A gearmotor has to drive and carry a model-car wheel on a small indoor robot, four to a robot and 200 a year. Measured outward from the gearbox face, the 4 mm shaft ends at 12.5 mm, with a flat that leaves 3.5 mm over its last 8 mm. The wheel has a hexagon socket 12 mm across flats and 5 mm deep, whose floor is at 22.5 mm; an M3 screw through that 2.5 mm floor holds it on. Two fixed screw heads, 5.7 mm in diameter, stand 8.5 mm either side of the axis, from 4.5 to 6.15 mm. At stall the joint passes 0.36 N m, with about 11 N across the wheel's middle at 23 mm.

Hexagon bar of 12 mm already has the shape that the wheel needs, so the coupler is sawn from it and turned at both ends. Brass C360 cuts and taps cleanly.

It is 18 mm long and fills the space from 4.5 to 22.5 mm. The 4 mm bore is 8 mm deep and ends at a step, so the shaft's end sets the wheel's position. Beyond the step, an M3 thread runs through to the outer end for the wheel screw.

The hexagon is 8 mm long, with 5 mm in the socket. Behind it the body is turned to 11 mm, and an M3 set screw through its side bears on the shaft's flat, 5 mm from the inner end. At stall the shaft's surface passes 0.36 / 0.002 = 180 N.

An 11 mm body would pass the fixed screw heads with only 0.15 mm to spare. The first 2.5 mm is therefore a neck of 8 mm, which clears them by 1.65 mm.

The part in FreeCAD (millimetres):

```python
"""Hex coupler. z = 0 is the end towards the motor"""

import math
import FreeCAD as App
import Part
from FreeCAD import Vector

SCREW_D = 3
SHAFT_D = 4
HEX_AF, HEX_L = 12, 8
COUPLER_D, COUPLER_L, COUPLER_BORE_L = 11, 18, 8
NECK_D, NECK_L = 8, 2.5  # runs between the heads of the motor screws
SET_SCREW_Z = 5
COUPLER_CHAMFER = 0.5

corner, c = HEX_AF / math.sqrt(3), COUPLER_CHAMFER
points = [(SHAFT_D / 2 + c, 0), (NECK_D / 2 - c, 0), (NECK_D / 2, c), (NECK_D / 2, NECK_L), (COUPLER_D / 2, NECK_L),
          (COUPLER_D / 2, COUPLER_L - HEX_L), (corner + c, COUPLER_L - HEX_L),
          (corner + c, COUPLER_L - (corner + c - COUPLER_D / 2)), (COUPLER_D / 2, COUPLER_L), (SCREW_D / 2, COUPLER_L), (SCREW_D / 2, COUPLER_BORE_L),
          (SHAFT_D / 2, COUPLER_BORE_L), (SHAFT_D / 2, c)]
profile = Part.Face(Part.makePolygon([Vector(x, 0, z) for x, z in points + points[:1]]))
coupler = profile.revolve(Vector(0, 0, 0), Vector(0, 0, 1), 360)

hexagon = Part.makePolygon([Vector(corner * math.cos(math.radians(a)), corner * math.sin(math.radians(a)), 0)
                            for a in (0, 60, 120, 180, 240, 300, 0)])
coupler = coupler.common(Part.Face(hexagon).extrude(Vector(0, 0, COUPLER_L)))

# M3 for the set screw
coupler = coupler.cut(Part.makeCylinder(SCREW_D / 2, COUPLER_D, Vector(0, 0, SET_SCREW_Z), Vector(1, 0, 0)))

result = coupler.removeSplitter()
Part.show(result)
```
